An operator must be able to lock a lead screw by hand beside its position counter. This body does the gripping.

Datum: the screw's axis where it leaves the flange's outer face; x outward, y across, z up.

- Journal 7.95. The hand leans on it through the knob.
- Flange, 6 thick: bore 19 H7, M4 threads at y −9, z 10 and −23.5. A 15 mm collar turns in the bore and ends 0.45 inside the face.
- Bought lever: hub 14 across, stud M6 × 30, worked from the −y side, usually at 3.2 N·m, at worst 5.
- Counter: lies flat on the outer face, from z 16 to −30, 32 wide. Its reaction pin, 6 across and 5 long, is at z −22.

The lock must hold well over 2 N·m on the screw without turning it. Free, the screw must not drag. Damp; 50 a year.

A slit body grips the journal without turning it. The slit rises through the 8.1 bore, stops 2.5 below the top and leaves at the +y side, so a jaw hangs on that thin bridge.

The stud crosses at z −15 through a clear hole and threads into the jaw. At 3.2 N·m it pulls about 2.7 kN. Levered about the bridge, that is 2.7 × 29.75 / 14.75 = 5.4 kN on the journal, or about 6 N·m at friction 0.14. A width of 30 matches the stud.

The bridge bends at every locking. I expect up to 260 MPa at 5 N·m, to be tested, close to the yield of 6061; hence 7075. Hard anodising gives the journal a bearing face.

A ring spigot centres the body in the flange and clears the collar. It is milled in one set-up with the bore, and the slit comes last. Both screws, sunk under the counter, and both flanks of the pin hole stay in the fixed half.

CAD program (CadQuery, mm):

```python
"""Clamp body. x = 0 lies on the flange. The jaw hangs on a thin bridge above the bore; the lever's stud crosses the slit and draws it onto the journal."""

import math
import cadquery as cq

M4_CLEAR = 4.5
M6_D, M6_CLEAR = 6, 6.6
LEAD_IN = 0.3  # chamfer on the spigot's rim and at the mouths of the bore, the pin hole and the stud's clear hole
DRILL_POINT = 140
M4_HEAD_BORE, M4_HEAD_SINK = 7.5, 4.2  # for ISO 4762 M4
PILOT_PLAY = 0.04  # comes off the spigot's diameter
FLANGE_BORE, PILOT_L = 19, 2  # the flange's bore centres the spigot, which reaches this far into it
CLAMP_T, CLAMP_W, HOUSING_TOP, HOUSING_BOTTOM, HOUSING_R = 15, 30, 16, -30, 2
CLAMP_BORE = 8.1  # leaves the journal 0.12 of play over its hard anodising, which bears it when the hand leans on the knob
PILOT_BORE = 16  # the spigot is a ring round the drive collar's end
SLIT_W, SLIT_TOP, SLIT_KNEE, SLIT_EXIT = 2, 12.5, -17.5, -20.5  # frees a jaw on the far side, and leaves the counter's pin both its flanks in the fixed half
CLAMP_SCREW_Y, CLAMP_SCREW_Z = -9, (10, -23.5)  # both in the fixed half
LEVER_Z = -15
PIN_Z = -22
PIN_HOLE = 6.1
PIN_HOLE_DEPTH = 6
CLAMP_SCREWS = [(CLAMP_SCREW_Y, z) for z in CLAMP_SCREW_Z]
CLAMP_STUD = (CLAMP_T / 2, -CLAMP_W / 2, LEVER_Z)
CLAMP_STUD_CLEAR = CLAMP_W / 2
SLIT_PATH = [(0, SLIT_TOP), (0, SLIT_KNEE), (SLIT_KNEE - SLIT_EXIT, SLIT_EXIT), (CLAMP_W / 2 + SLIT_W, SLIT_EXIT)]


def point_length(d):
    return d / 2 / math.tan(math.radians(DRILL_POINT / 2))


def seat(body, plane, d, depth):
    """A hole with a lead-in."""
    return body.copyWorkplane(plane).cskHole(d, d + 2 * LEAD_IN, 90, depth)


spigot = (
    cq.Workplane("ZY")
    .circle((FLANGE_BORE - PILOT_PLAY) / 2)
    .extrude(PILOT_L)
    .faces("<X")
    .edges()
    .chamfer(LEAD_IN)
    .cut(cq.Workplane("ZY").circle(PILOT_BORE / 2).extrude(PILOT_L))
)

clamp = (
    cq.Workplane("XY", origin=(0, 0, HOUSING_BOTTOM))
    .box(CLAMP_T, CLAMP_W, HOUSING_TOP - HOUSING_BOTTOM, centered=(False, True, False))
    .edges()
    .fillet(HOUSING_R)
    .union(spigot)
)

flange_side = cq.Workplane("ZY")
head_side = cq.Workplane("YZ", origin=(CLAMP_T, 0, 0))
for side in (flange_side, head_side):
    clamp = seat(clamp, side, CLAMP_BORE, CLAMP_T / 2)  # H7

clamp = (
    clamp.copyWorkplane(head_side)
    .pushPoints(CLAMP_SCREWS)
    .cboreHole(M4_CLEAR, M4_HEAD_BORE, M4_HEAD_SINK, CLAMP_T)
)

# a blind hole that ends in the drill's point
pin_hole = (
    cq.Workplane("XY", origin=(CLAMP_T, 0, PIN_Z))
    .polyline(
        [
            (0, 0),
            (0, PIN_HOLE / 2 + LEAD_IN),
            (-LEAD_IN, PIN_HOLE / 2),
            (-PIN_HOLE_DEPTH, PIN_HOLE / 2),
            (-PIN_HOLE_DEPTH - point_length(PIN_HOLE), 0),
        ]
    )
    .close()
    .revolve(360, (0, 0), (1, 0))
)
clamp = clamp.cut(pin_hole)

stud_side = cq.Workplane("XZ", origin=CLAMP_STUD)
clamp = clamp.copyWorkplane(stud_side).hole(M6_D, CLAMP_W)
clamp = seat(clamp, stud_side, M6_CLEAR, CLAMP_STUD_CLEAR)

slit = cq.Workplane("YZ")
for a, b in zip(SLIT_PATH, SLIT_PATH[1:]):
    slit = slit.union(
        cq.Workplane("YZ", origin=(-PILOT_L, (a[0] + b[0]) / 2, (a[1] + b[1]) / 2))
        .slot2D(math.dist(a, b) + SLIT_W, SLIT_W, math.degrees(math.atan2(b[1] - a[1], b[0] - a[0])))
        .extrude(PILOT_L + CLAMP_T)
    )

result = clamp.cut(slit)
```
